This is the wearing face of a bicycle's disc brake pad. The rotor, 160 mm across, has its centre about 71 mm below the pad axis. It is clamped with 3,000 N, drags with 1,200 N, and on long descents heats the pad well above 200 °C, often in rain. The lining sits on a copper-plated steel plate, 2 mm thick, with two 3.5 mm through-holes at x = ±6.75 on the pad axis. From plate to rotor there are 2.3 mm, of which 0.3 mm must stay as running clearance. A spring strip passes round it; its inner edge runs from (±4.1, 6.6) to (±10.7, 3.7) and then straight toward the hub to y = 0. Two go into every caliper, which makes 400,000 a year.

Resin-bonded linings fade and wear fast when hot and wet, so this one is a sintered bronze, made from copper-based powder. It is pressed to shape, set in its plate and sintered on under load, so the copper plating makes the bond without glue.

The thickness is 2 mm, all that the running clearance leaves. The outline keeps just inside the spring strip at its top and sides: 20.4 mm wide, 12.8 mm high, with the two upper corners cut off along the strip. That gives about 242 mm², so the clamp presses with 3,000 / 242 = 12 MPa and the drag shears the bond with 5 MPa.

Two studs, 3.44 mm across and 1.2 mm long, sit in the plate's holes. They place the lining before sintering. If the bond failed, the drag would shear them with 1,200 / 18.6 = 65 MPa, more than a porous friction bronze can be trusted to bear. So they are no second hold: the bond must carry the drag alone. Apart from the studs, one outline through the whole thickness, and an even thickness, let the powder press evenly.

CAD program (CadQuery, mm):

```python
"""Pad lining."""

import cadquery as cq

BACKING_T, LINING_T = 2, 2  # a pad is worn out at 0.5 of lining
LINING = [(4, 6.3), (10.2, 3.5), (10.2, -6.5)]
UPPER_R, LOWER_R = 1, 1.5
STUD_D, STUD_H, STUD_PITCH, STUD_PLAY = 3.5, 1.2, 13.5, 0.03  # two studs key the lining to its backing


def both_sides(half):
    return half + [(-x, y) for x, y in reversed(half)]


lining = (
    cq.Workplane("XY", origin=(0, 0, BACKING_T))
    .polyline(both_sides(LINING))
    .close()
    .extrude(LINING_T)
    .edges("|Z and (not <Y)")
    .fillet(UPPER_R)
    .edges("|Z and <Y")
    .fillet(LOWER_R)
)

studs = (
    cq.Workplane("XY", origin=(0, 0, BACKING_T))
    .pushPoints([(-STUD_PITCH / 2, 0), (STUD_PITCH / 2, 0)])
    .circle(STUD_D / 2 - STUD_PLAY)
    .extrude(-STUD_H)
)

result = lining.union(studs)
```
